- Carries the guide track of a cabinet's sliding door. One lies on the deck, an identical one hangs upside down under the roof; 24 a year.
- Space: between side rails 1140 mm apart.
- Deck and roof: M5 screws from outside at 160 and 480 mm either side of the middle, 3.5 mm in front of the track's mounting face.
- Track: 17 mm wide, 8 mm deep, centre line 25.5 mm from the deck or roof, with M4 screws every 160 mm from 455 mm left of the middle to 505 mm right. The upper track is turned over with its sill, so its screws run from 505 mm left to 455 mm right.
- Door: its inner face runs 17 mm in front of the track's mounting face.
- A 3 mm sheet partition closes the left half from behind, on M5 screws 7 mm from deck and roof, 40 and 530 mm left of the middle.
- Door about 3.5 kg, pushed by hand. Dry dust.

An angle section suits this job: a thick foot for the screws from deck and roof, and a thin upright for the track. The bar is sawn to 1138 mm from a 6063 angle extruded to this section, then drilled and tapped. That leaves 1 mm of play at each end between the side rails. At the full 1140 mm it would have none, and a bar sawn slightly long wouldn't go in.

- The foot is 21 mm deep and 14 mm high. Blind M5 threads of 9.5 mm fit in it with their core holes ending 2 mm short of the far side.
- The foot's front face stands 14 mm ahead of the track's seat, so the door passes it with 3 mm to spare.
- The upright is 7 mm thick and 35 mm high. The M4 threads for the track go right through it.
- The partition's threads lie 40 and 530 mm either side of the middle. Each sill uses only the left pair, but turned over, the other pair comes to the left. So one part serves top and bottom.

The model, in build123d:

```python
"""Sill."""

from typing import NamedTuple
from build123d import *

PITCH = {2: 0.4, 3: 0.5, 4: 0.7, 5: 0.8, 6: 1, 8: 1.25, 12: 1.75}  # ISO 261, coarse
INNER_RIGHT = 180
INNER_LEFT = -960
INNER_W = INNER_RIGHT - INNER_LEFT
SILL_STEP = 14
SILL_BACK = 7
SILL_H = 35
SILL_FIXINGS, PARTITION_FIXINGS = (-480, -160, 160, 480), (-530, -40, 40, 530)
TRACK_Z = 25.5
TRACK_PITCH = 80
TRACK_FIRST = -535
TRACK_HOLES = [TRACK_FIRST + k * TRACK_PITCH for k in range(14)]
TRACK_SCREWS = TRACK_HOLES[1::2]
FACES = {"+X": (1, 0, 0), "-X": (-1, 0, 0), "+Y": (0, 1, 0), "-Y": (0, -1, 0), "+Z": (0, 0, 1), "-Z": (0, 0, -1)}


class Holes(NamedTuple):
    """Like holes that enter one side of a piece; at lists their mouths."""
    name: str
    face: str
    at: list
    d: float
    depth: float
    kind: str = "drill"  # or tap, ream, flat
    blind: bool = False
    bore: tuple = (0, 0)  # counterbore: diameter, depth
    sink: float = 0  # countersink diameter
    pitch: float = 0


def tapped(name, face, at, m, depth, blind=False, pitch=0, bore=(0, 0)):
    return Holes(name, face, at, m, depth, "tap", blind, bore, pitch=pitch or PITCH[m])


SILL_SCREW_Y = (SILL_BACK - SILL_STEP) / 2
SILL_HOLES = [
    tapped("deck or roof", "-Z", [(x, SILL_SCREW_Y, 0) for x in SILL_FIXINGS], 5, 9.5, True),
    tapped("door track", "-Y", [(x, 0, TRACK_Z) for x in TRACK_SCREWS], 4, SILL_BACK),
    tapped("partition", "+Y", [(x, SILL_BACK, SILL_STEP / 2) for x in PARTITION_FIXINGS], 5, 9, True)]


def drill(sets):
    for h in sets:
        with Locations(*[Plane(p, z_dir=FACES[h.face]) for p in h.at]):
            if h.bore[0]:
                CounterBoreHole(h.d / 2, h.bore[0] / 2, h.bore[1], h.depth)
            elif h.sink:
                CounterSinkHole(h.d / 2, h.sink / 2, h.depth, 90)
            else:
                Hole(h.d / 2, h.depth)
            if h.kind == "tap" and h.blind:  # the core hole runs three pitches on
                Hole((h.d - h.pitch) / 2, h.depth + 3 * h.pitch)


SILL_SECTION = [(-SILL_STEP, 0), (SILL_BACK, 0), (SILL_BACK, SILL_H), (0, SILL_H), (0, SILL_STEP), (-SILL_STEP, SILL_STEP)]

with BuildPart() as sill:
    with BuildSketch(Plane.YZ):
        Polygon(*SILL_SECTION, align=None)
    extrude(amount=INNER_W / 2 - 1, both=True)  # 1 of play at each end, between the side rails
    drill(SILL_HOLES)

result = sill.part
```
